- Carries a drone's landing legs and its front wing tube inside the belly.
- Datum: centre line; y = 0 at the rear face of the 6 mm plywood nose frame; z above ground. A 3 mm frame starts at y = 110. Both have 20 mm posts centred on x = ±76.
- Leg bolts: x = ±58, y = 28 and 54, in metal bushes with 10 mm shanks and 18 mm flanges. The legs' top face is at z = 212, outside the belly.
- Wing tube: 28 mm, across the fuselage at y = 24, z = 272.
- Belly: on the centre line the inside face falls from z = 240 at the nose frame, through 230 under the bolts, to 212 at the 3 mm frame; it curves up to each side.
- Batteries slide through: keep x = ±66 free above z = 290.
- Loads: 1,200 N up at each foot (x = ±313, y = −51); 39 N m of twist from the tube on each side.
- 80 a year.

The feet stand ahead of both frames, so each leg pushes one frame up and pulls the other down: 1,200 × 162.5 / 114.5 = 1.7 kN at the nose frame and 0.5 kN the other way behind. A patch glued to the belly would peel under that couple.

Two upright webs, 3.5 mm thick, therefore run from frame to frame at x = ±70, just clear of the batteries. Each end has a 16 mm flange and two 10 × 8 mm tenons through the frame. The tenons alone would bear on the nose frame at 1,700 / (2 × 10 × 6) = 14 MPa.

A cross-frame, 140 × 46 mm, lies on the belly and joins the webs. Its solid ends hold the bushes up to z = 252, and its middle is open to save mass. A 20 mm collar on each web is glued round the wing tube, with 0.2 mm of room for the glue, which the twist shears at 39,000 / (π × 28 × 20 × 14) = 1.6 MPa.

Powder-printed PA12 makes all this one piece, with no joint between bush and tenon.

The part in build123d (millimetres):

```python
"""Leg hardpoint. One cradle for the legs' bolts and the front joiner's sleeve. Its webs run from frame to frame and are tenoned through both:
in a landing each pushes the nose frame up with 1.7 kN and pulls the leg frame down with 0.5 kN.
It is drawn where it stands in the drone: the brief's y = 0 is y = 275 here, and x and z are the brief's."""

from math import atan, copysign, cos, exp, sin, sqrt
from types import SimpleNamespace
from build123d import *

SHELL = 1.4
MOULDING = 1
BOND = 0.12  # glue line on curved faces
SEAM = 0.06
HULL = SimpleNamespace(
    rows=[(22, 0, 331, 331, 331), (52, 60, 371, 298, 331), (150, 107, 417, 268, 334), (260, 134, 466, 242, 341),
          (400, 154, 504, 207, 356), (560, 168, 523, 175, 375), (720, 172, 525, 155, 391), (880, 164, 514, 154, 401),
          (1040, 147, 497, 171, 403), (1200, 127, 482, 196, 399), (1360, 108, 470, 220, 386), (1520, 90, 452, 239, 365),
          (1650, 72, 431, 253, 345), (1742, 55, 408, 265, 331)],
    # y, fullness of the back, lean of the flanks: the chine grows from y 500 until just past amidships, and runs on to the rear wing
    chine=[(500, 0.66, 0.03), (950, 0.56, 0.15)], flanks=(0.7, 0.9), belly=0.8, band=3.5, sections=60)
FRONT_POD = SimpleNamespace(
    rows=[(-14, 0, 230, 230, 230), (-2, 26, 243, 220, 231), (32, 44, 259, 218, 236), (82, 52, 272, 224, 246),
          (150, 55, 285, 239, 261), (232, 53, 296, 252, 275), (265, 49, 296, 252, 274), (290, 42, 291, 255, 273),
          (318, 32, 281, 263, 272)],
    chine=[(0, 0.7, 0), (300, 0.7, 0)], flanks=(0.8, 0.8), belly=0.72, band=0, sections=26)
FRONT = SimpleNamespace(
    nose=(194, 278), incidence=5, root=220, tip=1345, half_span=1410,
    root_section=(0, 262, 42, 0), tip_section=(119, 129, 17.5, 0),
    cap=(0.75, 14, 5),  # roundness, rake and rise of the tip
    fairing=[(50, -46, 436, 42, 8, 46), (100, -30, 394, 44, 2, 36), (140, -16, 338, 44, -1, 17), (180, -5, 282, 43, 0, 3), (220, 0, 262, 42, 0, 0)],
    wall=MOULDING, pod=FRONT_POD, pod_x=610, motor=(605, 82, 208),
    sleeve_y=105, spar_y=165, stub_y=80, way_y=60, spar_z=3.5, way_z=0.5,
    ribs=dict(root=220, inner=330, sleeve=520, outer=1030, tip=1290), lighten={198: 13}, joiner=(25, 22),
    main_y=141, strip=(10, 1.5), stringers={}, lock_grip=20,  # the main spar's line and its caps; foam stringers: y, from x, to x
    surface=720, servo=(114, 2.5), hinges={"middle": 310},  # the hinges between a surface's ends, along its hinge line
    notch=(-20, 80, 74), cheek=(183, 78),  # the beam leaves the skins from y to y above and below; its span inside the wing
    arm=[(256, 288), (114, 260), (55, 256), (55, 232), (114, 236.5), (170, 246.5), (210, 254.5), (256, 261), (268, 260.9)], esc=(176, 259, 10))
PLY, THICK_PLY = 3, 6
PLAY = 0.2  # of tabs, tubes and plugs in cut holes
NOSE_FRAME = 269
LEG_FRAME = 385
NOSE_FRAME_BACK = NOSE_FRAME + THICK_PLY  # the legs bear on this frame
FRONT_CARRY = 70
SLEEVE = (28, 25.1)
SLEEVE_COLLAR = (34, 20, 30, 2.5)  # diameter, length, reach and thickness of its flange
LEG_Y = 316
LEG_Z = 202
LEG_BOLTS, LEG_BUSH = (58, 13), (10, 18, 2, 18)  # x, y; a bush's shank, its flange and the flange's height, depth of its thread
HARDPOINT, HARDPOINT_WEB, HARDPOINT_FLANGE = (46, 252), (3.5, 318), (16, 2.5)  # the hardpoint's width and top; its webs' thickness and top; their flanges
TENON, TENON_X, TENON_Z, HARDPOINT_WAY = (10, 8), 76, (272, 305), (356, 284, 34)  # each flange has two tenons through its frame; y, z and size of a web's opening


def between(rows, t, knots=None):
    """The row at t on a smooth curve through the rows."""
    knots = knots or [r[0] for r in rows]
    k = min(sum((t - v) * (knots[-1] - knots[0]) > 0 for v in knots[1:]), len(rows) - 2)

    def rate(i, j):
        a = min(max(i - 1, 0), len(rows) - 3)
        (p, q, r), (u, v, w) = knots[a:a + 3], (row[j] for row in rows[a:a + 3])
        return (v - u) / (q - p) + ((w - v) / (r - q) - (v - u) / (q - p)) / (r - p) * (2 * knots[i] - p - q)

    h = knots[k + 1] - knots[k]
    s = (t - knots[k]) / h
    return [(1 + 2 * s) * (1 - s) ** 2 * rows[k][j] + s * (1 - s) ** 2 * h * rate(k, j) + s * s * (3 - 2 * s) * rows[k + 1][j] + s * s * (s - 1) * h * rate(k + 1, j)
            for j in range(1, len(rows[0]))]


def steps(a, b, n):
    return [a + (b - a) * k / (n - 1) for k in range(n)]


def closed(*curves):
    """A wire of Bezier curves, joined by straight lines where they don't meet."""
    edges = []
    for poles, after in zip(curves, curves[1:] + curves[:1]):
        edges.append(Edge.make_bezier(*map(Vector, poles)) if len(poles) > 2 else Edge.make_line(*poles))
        if (Vector(poles[-1]) - Vector(after[0])).length > 1e-6:
            edges.append(Edge.make_line(poles[-1], after[0]))
    return Wire(edges)


def station(form, y, wall=0.0):
    """Half width, top, bottom and widest line of a fuselage or pod at y, wall inside its skin."""
    nose, way = form.rows[0][0], copysign(1, form.rows[1][0] - form.rows[0][0])
    knots = [sqrt(abs(r[0] - nose)) for r in form.rows]
    row = lambda d: between(form.rows, sqrt(max(d, 0)), knots)
    depth = (y - nose) * way
    sizes = row(depth)
    for j, out in enumerate((1, 1, -1) if wall else ()):
        lean = 0
        for _ in range(6):
            d = max(depth - wall * sin(lean), 0.002)
            lean = atan(out * (row(d + 0.001)[j] - row(d - 0.001)[j]) / 0.002)
        sizes[j] = row(depth - wall * sin(lean))[j] - out * wall * cos(lean)
    return sizes


def band(form, y):
    """The wall stands upright this far to each side of the seam, where its flange is routed off."""
    return form.band * (1 - exp(-abs(y - form.rows[0][0]) / 2) * 0.8)


def arch(form, y, side, wall=0.0, sizes=None):
    """Poles (x, z) of the back (side 1) or belly (side -1) at y."""
    half, top, bottom, mid = sizes or station(form, y, wall)
    (y0, crown0, lean0), (y1, crown1, lean1) = form.chine
    t = min(max((y - y0) / (y1 - y0), 0), 1)
    t = t * t * (3 - 2 * t)
    mid += side * band(form, y)
    high, flank, crown = (top - mid, form.flanks[0], crown0 + (crown1 - crown0) * t) if side > 0 else (bottom - mid, form.flanks[1], form.belly)
    right = [(half, mid), (half - (lean0 + (lean1 - lean0) * t) * flank * abs(high), mid + flank * high), (crown * half, mid + (1.6 - flank / 2) * high)]
    return right + [(-x, z) for x, z in right[::-1]]


def stations(form, wall=0.0, past=0.0):
    nose, tail = form.rows[0][0], form.rows[-1][0]
    first, length = wall + 0.25, abs(tail - nose) + past
    return [nose + copysign(first + (length - first) * 1.08 * t ** 3 / (t * t + 0.08), tail - nose) for t in steps(0, 1, form.sections)]


def body(form, wall=0.0, ys=None, past=0.0):
    """The whole of a fuselage or pod, wall inside its skin."""
    ring = lambda y: closed(*([(x, y, z) for x, z in arch(form, y, side, wall)][::side] for side in (1, -1)))
    return Solid.make_loft([ring(y) for y in ys or stations(form, wall, past)])


def hull_part(y0, y1, wall):
    return body(HULL, wall, steps(y0, y1, 14))


def wing_frame(wing):
    return Location((0, *wing.nose), (-wing.incidence, 0, 0))


def moved(place, point):
    return (place * Location(point)).position


def both(x, y):
    return [(x, y), (-x, y)]


def leg_bolts():
    return [p for s in (1, -1) for p in both(LEG_BOLTS[0], LEG_Y + s * LEG_BOLTS[1])]


def wing_point(wing, x, y, z):
    return tuple(moved(wing_frame(wing), (x, y, z)))


(width, top), (web, high), (flange, thick) = HARDPOINT, HARDPOINT_WEB, HARDPOINT_FLANGE
first, last, sleeve = NOSE_FRAME_BACK + SEAM, LEG_FRAME - SEAM, wing_point(FRONT, 0, FRONT.sleeve_y, FRONT.spar_z)[1:]
inside = Plane.YZ.offset(FRONT_CARRY)
with BuildPart() as part:
    with BuildSketch(Plane.XY.offset(LEG_Z)):
        with Locations((FRONT_CARRY + web / 2, (first + last) / 2)):
            Rectangle(web, last - first)
        with Locations(*[(FRONT_CARRY + flange / 2, y) for y in (first + thick / 2, last - thick / 2)]):
            Rectangle(flange, thick)
    extrude(amount=high - LEG_Z)
    with BuildSketch(inside):
        with Locations(sleeve):
            Circle(SLEEVE_COLLAR[0] / 2)
    extrude(amount=SLEEVE_COLLAR[1])
    for y, ply, way in ((first, THICK_PLY, Align.MAX), (last, PLY, Align.MIN)):
        with Locations(*[(TENON_X, y, z) for z in TENON_Z]):
            Box(TENON[0], ply + 1, TENON[1], align=(Align.CENTER, way, Align.CENTER))
    chamfer(part.edges().group_by(Axis.Y)[0] + part.edges().group_by(Axis.Y)[-1], 0.8)
    with BuildSketch(inside):
        with Locations(sleeve):
            Circle(SLEEVE[0] / 2 + PLAY)
        with Locations(HARDPOINT_WAY[:2]):
            Circle(HARDPOINT_WAY[2] / 2)
    extrude(amount=SLEEVE_COLLAR[1], mode=Mode.SUBTRACT)
    mirror(about=Plane.YZ)
    with BuildSketch(Plane.XY.offset(top)):
        with Locations((0, LEG_Y)):
            Rectangle(2 * FRONT_CARRY, width)
            RectangleRounded(2 * LEG_BOLTS[0] - 22, width - 12, 5, mode=Mode.SUBTRACT)
        with Locations(*leg_bolts()):
            Circle(LEG_BUSH[0] / 2 + PLAY, mode=Mode.SUBTRACT)
    extrude(amount=LEG_Z - top)
    add(hull_part(LEG_Y - 70, LEG_Y + 100, SHELL + BOND), mode=Mode.INTERSECT)

result = part.part
```
